An oil tank, 880 × 400 mm inside, has steel walls only 1 mm thick and a bolted cover. This part stiffens one long top edge and carries the cover's joint. Measure x from the middle, y outward from the wall's inner face, and z down from the joint face.

- The wall's top edge lies at z = 37 mm, and its hollow fins begin at z = 45 mm. The lap must be oil-tight.
- On the joint face lie two stop bars, at y = −4 to 2 and 32 to 38 mm, and a gasket at 3.5 to 13.5 mm.
- Eleven M10 bolts stand at y = 22 mm, evenly spaced from x = −462 to +462 mm. They are tightened to 15 N m.
- At each corner the frame turns through 90° with a flat face, and the end bolt is shared.
- At 0.3 bar the cover lifts with 0.03 × 880 × 400 = 10.6 kN, on 30 bolts.
- Hot oil inside, weather outside.
- Yearly need: 3,000.

A 1 mm wall can't hold cover bolts, so its edge needs a stiff flange and a leg to weld to. A rolled S235 angle, 45 × 45 × 5 mm, gives both. It is sawn with mitred ends and drilled.

The stop bars and the gasket between them take up 42 mm, from y = −4 to 38 mm. The 45 mm flange holds them all, with 1 mm to spare inside and 2 mm outside. The leg hangs inside the wall and ends at z = 45 mm: it laps the sheet by 8 mm for the weld and leaves the fins open.

The lift gives each bolt only 10,600 / 30 = 350 N. Tightening gives it about 15,000 / (0.2 × 10) = 7,500 N, and draws the flange up between the stop bars, whose middles lie 23 and 13 mm from the bolt. That makes 7,500 × 23 × 13 / 36 = 62,300 N mm. Over a pitch of 92.4 mm, less the 12 mm hole, the 5 mm flange has a modulus of 80.4 × 5² / 6 = 335 mm³, so it bends with 186 MPa on average. S235 yields at 235 MPa. Beside the nut the stress is higher still, and the steel may yield a little there. The flange holds all the same, since it gives way only when it yields through its whole thickness, at 80.4 × 5² / 4 × 235 = 118,000 N mm, nearly twice the load. More torque would spread the yielding, so 15 N m is the most that the bolts may get.

The holes are 12 mm, which gives the cover's bolts 1 mm of play all round. Nine are whole. The end two fall on the mitres, half in this bar, and are drilled after the frame is welded.

The model, in OpenSCAD:

```openscad
// Side rim.

$fn = 96;

TANK_X = 440;
TANK_Y = 200;
RIM_LEG = 45;
RIM_T = 5;
BOLT_X = 462;
BOLT_Y = 222;
BOLTS_ALONG = 11;
BOLT_HOLE_D = 12;
BOLTS_X = [for (k = [0 : BOLTS_ALONG - 1]) BOLT_X * (2 * k / (BOLTS_ALONG - 1) - 1)];
RIM_HOLE_Y = BOLT_Y - TANK_Y + RIM_T;
eps = 0.1;

// Angle 45 x 45 x 5 along x, mitred, with its heel on the axis and its flange toward +y.
// Here y = 0 is the leg's inner face, 5 mm inside the wall's inner face, and z points up from the joint face.
// The corner holes are drilled in the welded frame.
module rim_angle(half_heel, holes) {
    half_length = half_heel + RIM_LEG;

    difference() {
        intersection() {
            rotate([90, 0, 90])
                linear_extrude(height = 2 * half_length, center = true)
                    polygon([
                        [0, 0], [0, -RIM_LEG], [RIM_T, -RIM_LEG],
                        [RIM_T, -RIM_T], [RIM_LEG, -RIM_T], [RIM_LEG, 0]
                    ]);
            linear_extrude(height = 2 * RIM_LEG + 2 * eps, center = true)
                polygon([
                    [half_heel, 0], [half_length, RIM_LEG],
                    [-half_length, RIM_LEG], [-half_heel, 0]
                ]);
        }
        for (x = holes)
            translate([x, RIM_HOLE_Y, -RIM_T - eps])
                cylinder(d = BOLT_HOLE_D, h = RIM_T + 2 * eps);
    }
}

rim_angle(TANK_X - RIM_T, BOLTS_X);
```
